Switch panels close two hand holes in the carrier's rear wall, and splashes must not get past them. Design the seal.

From the hole's centre: the opening is 140 × 80 mm with 8 mm corners, in a flat 1.5 mm steel wall. The panel is a flat 3 mm plate of 172 × 112 mm, also with 8 mm corners. Six M5 screws pass through at x = −78, 0 and +78, y = ±48, into open press nuts in the wall, with medium threadlocker, and draw the panel to 2.4 mm from the wall.

Both faces are powder coated. The panel comes off for service, so the seal must survive that. It sees sun, mud and frost. 600 a year.

EPDM stands sun, frost and water, and recovers after each opening, which a bead of sealant would not.

The sheet is closed-cell EPDM sponge, 3 mm thick. Drawn down to 2.4 mm it is squeezed by a fifth, enough to follow the coated faces without bowing the panel much between its screws: at about 0.05 MPa, its 8000 mm² push back with 400 N, under 70 N a screw. Solid EPDM of 60 Shore A would take at least 0.7 MPa, over 5 kN in all, and bow the panel. Sponge gives the screws no firm stop, so they are turned in evenly until the panel's outer face stands 5.4 mm off the wall, and the threadlocker keeps them there.

The outline copies the panel and the inside copies the opening, so the band is 16 mm wide along all four sides. The screws lie in its middle. Their 5.5 mm holes leave at least 5.25 mm of rubber on both sides, so no water passes between the faces to a screw or beyond it, and the screws hold the gasket in place while the panel goes on. The gasket can't stop water that creeps in under a screw's head and along its thread; the threadlocker closes that way, and must be renewed each time the panel has been off.

A flat shape without small details suits a steel-rule die, which is cheap enough for 600 a year and cuts the outline and all the holes in one stroke.

The part in build123d (millimetres):

```python
"""Panel gasket."""

from build123d import *

CLEAR = {3: 3.4, 4: 4.5, 5: 5.5, 6: 6.6, 8: 9, 10: 11}
SIDES = (1, -1)
HATCH = (140, 80)
HATCH_R = 8
HATCH_LAP = 16
GASKET_T = 3
HATCH_SCREWS = [(k * (HATCH[0] + HATCH_LAP) / 2, s * (HATCH[1] + HATCH_LAP) / 2) for s in SIDES for k in (-1, 0, 1)]


def hatch_lid():
    """The outline and the screw holes of a switch panel and of its gasket."""
    with BuildSketch() as lid:
        RectangleRounded(HATCH[0] + 2 * HATCH_LAP, HATCH[1] + 2 * HATCH_LAP, HATCH_R)
        with Locations(*HATCH_SCREWS):
            Circle(CLEAR[5] / 2, mode=Mode.SUBTRACT)
    return lid.sketch


with BuildPart() as gasket:
    with BuildSketch():
        add(hatch_lid())
        RectangleRounded(*HATCH, HATCH_R, mode=Mode.SUBTRACT)
    extrude(amount=GASKET_T)

result = gasket.part
```
